A twin work lamp stands at each front corner of a firefighting robot, where it meets door frames and falling debris. Design the shield that protects it.

Datum: midway between the lamp's two fixing screws, on the lamp's foot.

- The lamp is 114 wide and 64 high. Its body runs from 47 ahead of the datum to 26 behind, and its lenses reach 50.5 ahead.
- Two lenses, 38 across, are centred 20 each side and 33 up.
- Two M6 screws, 40 apart, come up through a flat bracket arm into the lamp's foot. The shield is held between arm and foot.
- Stop debris larger than 7 mm from reaching the lenses, and cover the lamp's front top edge.
- Pass at least 60% of the light.
- Outdoors, wet, hosed down.
- 120 a year.

One folded sheet can do all of this: a shelf clamped under the lamp, a slotted front and a short visor. At 120 a year, laser cutting and two bends need no tool of their own. I choose 5052-H32, 2 mm thick, because it bends at a 2 mm inside radius and stands up to water; powder coat covers it.

The front's inner face stands 52.5 ahead of the screws, 2 clear of the lenses. A gap of 0.5 would be too little: a fold 1° too tight leans the front in by 0.6 at the lenses' height, and 27 N on the middle of a bar, 2.7 wide and 76 long, bends it by 0.5. Of the 2, both together leave 0.9. The gap between the front and the lamp's body is 5.5; a fold 1° too open widens it to 6.6 at the lamp's top, which still keeps 7 mm debris out at the sides, as a front 1 further ahead would not. Its slots are 6.5 wide, which stops 7 mm debris. They run at 45° with a spacing of 13 across, or 9.2 square to the slot, so 6.5 / 9.2 = 71% is open before both lenses. A solid border, 5 wide at the sides and 8 at top and bottom, ties the bars together.

The visor reaches 36 back from the front, 2 above the lamp, and stiffens the front's free edge. Two 6.6 holes take the screws.

The model, in build123d:

```python
"""Lamp guard. A shelf, a slotted front and a visor, bent from one sheet; y runs aft from the front's outer face, z up from the shelf's underside. The brief's datum is at (0, 54.5, 2)."""

from math import acos, sin, tan
from build123d import *

LAMP_Y = -39.5  # puts the front's inner face 52.5 ahead of the screws, 2 clear of the lenses
LAMP_W = 120
LAMP_H = 70
LAMP_SHEET = 2
LAMP_ARM_Y = 15
LAMP_SCREW_PITCH = 40
CLEAR = {3: 3.4, 4: 4.5, 5: 5.5, 6: 6.6, 8: 9, 10: 11, 12: 13.5, 16: 17.5}
SIDES = (-1, 1)
CUT = Mode.SUBTRACT


def contour(corners):
    """A flat face through corners (x, y), or (x, y, radius) where one is rounded."""
    runs = []
    for k, corner in enumerate(corners):
        here = Vector(*corner[:2])
        if len(corner) == 2:
            runs.append([here])
            continue
        back, on = ((Vector(*corners[i % len(corners)][:2]) - here).normalized() for i in (k - 1, k + 1))
        half = acos(back.dot(on)) / 2
        leg, rise = corner[2] / tan(half), corner[2] / sin(half) - corner[2]
        runs.append([here + back * leg, here + (back + on).normalized() * rise, here + on * leg])
    edges = []
    for run, following in zip(runs, runs[1:] + runs[:1]):
        if len(run) == 3:
            edges.append(Edge.make_three_point_arc(*run))
        if (run[-1] - following[0]).length > 1e-6:
            edges.append(Edge.make_line(run[-1], following[0]))
    return Face(Wire(edges))


def drilled(d, depth):
    Cylinder(d / 2, depth, align=(Align.CENTER, Align.CENTER, Align.MAX), mode=CUT)


t, h = LAMP_SHEET, LAMP_H
with BuildPart() as guard:
    with BuildSketch(Plane.YZ):
        add(contour([(76, 0), (76, t), (t, t, t), (t, h - t, t), (36, h - t), (36, h), (0, h, 2 * t), (0, 0, 2 * t)]))
    extrude(amount=LAMP_W / 2, both=True)
    with BuildSketch(Plane.XZ):
        with Locations((0, h / 2)):
            with GridLocations(13, 1, 11, 1):
                Rectangle(160, 6.5, rotation=45)
            Rectangle(LAMP_W - 10, h - 16, mode=Mode.INTERSECT)
    extrude(amount=-t, mode=CUT)
    with Locations([(s * LAMP_SCREW_PITCH / 2, LAMP_ARM_Y - LAMP_Y, t) for s in SIDES]):
        drilled(CLEAR[6], t)

result = guard.part
```
